Please design the visible skin round the side of an oval case's lid. It also ties the lid's inner parts together. Heights are from the joint, where the lid meets the body.

It surrounds a core of 34.2 mm outer radius about two end centres 55 mm apart, 18.5 mm tall. A 2 mm board of 34.7 mm radius lies on the core and must be held down. A flat panel, cut to suit, covers what is left of the board. The body's outer radius just below the joint is 35 mm.

Hardware with 3 mm shanks passes through at 11.5 mm height: three at the rear, at the middle and 15 mm either side, and two at the front, 7.5 mm either side. The rear ones pull with 5 N in all, the front ones with 10 N. Outdoors, handled constantly, and it should look its price. 5,000 a year.

One strip can be both the side and the rim. I wrap 1.5 mm vegetable-tanned leather damp round a former and turn its upper edge over the board, in to a radius of 30 mm. That laps the board by 4.7 mm and holds it down. Round the ends the turned edge gathers by about 14% (30 against 34.95 mm).

The side swells outward where it turns over, to make room for the board, which is wider than the core. A closed ring could not leave such a former. The strip is therefore left open at a butt seam at the rear, which also lets it spread to pass the board.

The lower edge stands out 0.4 mm below a crease 2.5 mm up, so the lid overhangs the body as a lip for the fingers. A second line is pressed into the rim. The five 3.1 mm holes are pierced after forming, since they place the hardware.

The model, in CadQuery:

```python
"""Lid band."""

import math
import cadquery as cq

SPAN, RADIUS, HEIGHT = 55, 35, 75
JOINT = 53  # where the lid lands on the body
SEAM = 0.25  # gap of a butt seam
CREASE_DEEP, CREASE_EDGE = 0.3, 2.5  # lines pressed into the damp leather
RUN_ON = 6  # a formed edge runs on so far before it is trimmed
HIDE = 1.5
SPLIT_HIDE = 1
CARD = 1
NECK_PLAY = 0.7
CORE_R = RADIUS - HIDE
BORE_R = CORE_R - CARD
LID_BORE_R = BORE_R + NECK_PLAY
LID_CORE_R = LID_BORE_R + SPLIT_HIDE
LID_R = LID_CORE_R + HIDE
RIM_H = 6
RIM_R = 2.3
RIM_FLARE = 1.2
EDGE_FLARE = 0.4  # and stands out below its crease
TOP_R, BORDER_R = 30, 32.8  # the top panel, and the line pressed into the rim round it
RIVET_HOLE = 3.1
SHELL = HIDE + CARD
LID_ROW = 64.5
LID_PITCH = 15
TAB_PITCH = 15
HINGE_LID_HOLES = [(i * LID_PITCH, LID_ROW) for i in (-1, 0, 1)]
TAB_HOLES = [(i * TAB_PITCH / 2, LID_ROW) for i in (-1, 1)]
LID_BAND = [
    (LID_R + EDGE_FLARE, JOINT),
    (LID_R, JOINT + CREASE_EDGE),
    (LID_R, HEIGHT - RIM_H),
    (LID_R + RIM_FLARE, HEIGHT),
    (TOP_R + HIDE, HEIGHT),
]
LINES = [(LID_R, JOINT + CREASE_EDGE), (BORDER_R, HEIGHT)]


def fillet_polyline(plane, points, radii):
    """An open line through the points, each inner corner rounded to its own radius."""
    line = cq.Workplane(plane).moveTo(*points[0])
    for before, corner, after, radius in zip(points, points[1:], points[2:], radii):
        p = cq.Vector(*corner)
        a = (cq.Vector(*before) - p).normalized()
        b = (cq.Vector(*after) - p).normalized()
        half = a.getAngle(b) / 2
        start = p + a * (radius / math.tan(half))
        mid = p + (a + b).normalized() * (radius / math.sin(half) - radius)
        end = p + b * (radius / math.tan(half))
        line = line.lineTo(start.x, start.y).threePointArc((mid.x, mid.y), (end.x, end.y))
    return line.lineTo(*points[-1])


def run_round(section):
    """A section, drawn as (distance from the middle, height), run round the oval."""
    start = cq.Workplane("YZ", origin=(-SPAN / 2, 0, 0))
    side = start.placeSketch(section).extrude(SPAN)
    turn = start.placeSketch(section).revolve(180, (0, 0, 0), (0, 1, 0))
    half = side.union(turn)
    return half.union(half.rotate((0, 0, 0), (0, 0, 1), 180))


# The outer line, run on past the joint, and the section that it bounds, with a boss in the ring's opening
edge = cq.Vector(*LID_BAND[0])
run = (edge - cq.Vector(*LID_BAND[1])).normalized()
foot = edge + run * RUN_ON
boss = HEIGHT + RUN_ON
corners = [(foot.x, foot.y)] + LID_BAND[1:]
outline = (
    fillet_polyline("XY", corners + [(TOP_R + HIDE, boss)], [RIM_R] * 3 + [CREASE_DEEP])
    .lineTo(-HIDE, boss)
    .lineTo(-HIDE, foot.y)
    .close()
    .val()
)

section = (
    cq.Sketch()
    .face(outline)
    .face(outline.offset2D(-HIDE)[0], mode="s")
    .push([(RADIUS, (JOINT + HEIGHT) / 2)])
    .rect(RADIUS, HEIGHT - JOINT, mode="i")
    .reset()
    .push(LINES)
    .circle(CREASE_DEEP, mode="s")
    .reset()
)

# Rivet holes, hinge at the rear and tab at the front
hinge_holes = (
    cq.Workplane("XZ", origin=(0, -LID_R, 0))
    .pushPoints(HINGE_LID_HOLES)
    .circle(RIVET_HOLE / 2)
    .extrude(-SHELL)
)
tab_holes = (
    cq.Workplane("XZ", origin=(0, LID_R, 0))
    .pushPoints(TAB_HOLES)
    .circle(RIVET_HOLE / 2)
    .extrude(SHELL)
)

# The ends are eased and butted at the rear
seam = (
    cq.Workplane("XY")
    .box(SEAM, RADIUS, HEIGHT, centered=(True, True, False))
    .translate((0, -RADIUS, 0))
)
path = fillet_polyline("YZ", corners, [RIM_R] * 3).wire()
groove = (
    cq.Workplane(cq.Plane(origin=(0, foot.x, foot.y), xDir=(1, 0, 0), normal=(0, -run.x, -run.y)))
    .circle(CREASE_DEEP)
    .sweep(path)
    .rotate((0, 0, 0), (0, 0, 1), 180)
)

result = run_round(section).cut(hinge_holes).cut(tab_holes).cut(seam).cut(groove)
```
